- Four of these hold a bought encoder on its mounting plate; 1,200 a year.
- Datum: the plate's face.
- The encoder has a collar 58 mm across and 3 thick, lying on the plate. Above it is a groove 3 wide with a floor 52 mm across, then the body, again 58 mm.
- Each clamp has an M3 × 10 screw, 32.5 mm from the encoder's axis, in a thread through the 5 mm plate.
- The clamps go in from the side, after the encoder is in place.
- The encoder must be free to turn for adjustment while the screws are loose.
- Load: an encoder of 0.2 kg and an occasional tug on its lead.
- Splash from coolant.

A round clamp needs no aligning: whichever way it turns, its head reaches the same distance into the groove. It also comes straight off a bar lathe, which suits 1,200 a year in free-cutting steel, blackened.

The head is 10 mm across. From 32.5 it reaches in to 27.5 mm, so it laps the 29 mm collar radius by 1.5 and stays 1.5 clear of the groove's floor. At 2.5 thick it has 0.5 to spare in the 3 mm groove.

The heel is 6.8 mm across and passes the collar with 0.1 to spare. It is 2.8 long, 0.2 less than the collar's thickness. If it were as long as the collar, it could land on the plate first and leave the encoder loose. A 3.4 mm hole takes the screw, which then has 4.5 mm of thread in the plate.

CAD program (OpenSCAD, mm):

```openscad
// Encoder clamp.

$fn = 96;

BREAK = 0.3;  // edge of a small or bought part
CLEARANCE = 3.4;  // hole for an M3 screw, ISO 273

COLLAR_L = 3;
CLAMP_D = 10;
CLAMP_HEEL_D = 6.8;
CLAMP_L = 5.5;
CLAMP_BITE = 0.2;  // the heel is shorter than the collar is thick, so that the head presses on it

// Half profile (radius, z) with chamfered edges, from the screw hole outwards
module half_section() {
    polygon([
        [CLEARANCE / 2, CLAMP_BITE],
        [CLAMP_HEEL_D / 2 - BREAK, CLAMP_BITE],
        [CLAMP_HEEL_D / 2, CLAMP_BITE + BREAK],
        [CLAMP_HEEL_D / 2, COLLAR_L],
        [CLAMP_D / 2 - BREAK, COLLAR_L],
        [CLAMP_D / 2, COLLAR_L + BREAK],
        [CLAMP_D / 2, CLAMP_L - BREAK],
        [CLAMP_D / 2 - BREAK, CLAMP_L],
        [CLEARANCE / 2, CLAMP_L]
    ]);
}

module clamp() {
    rotate_extrude() half_section();
}

clamp();
```
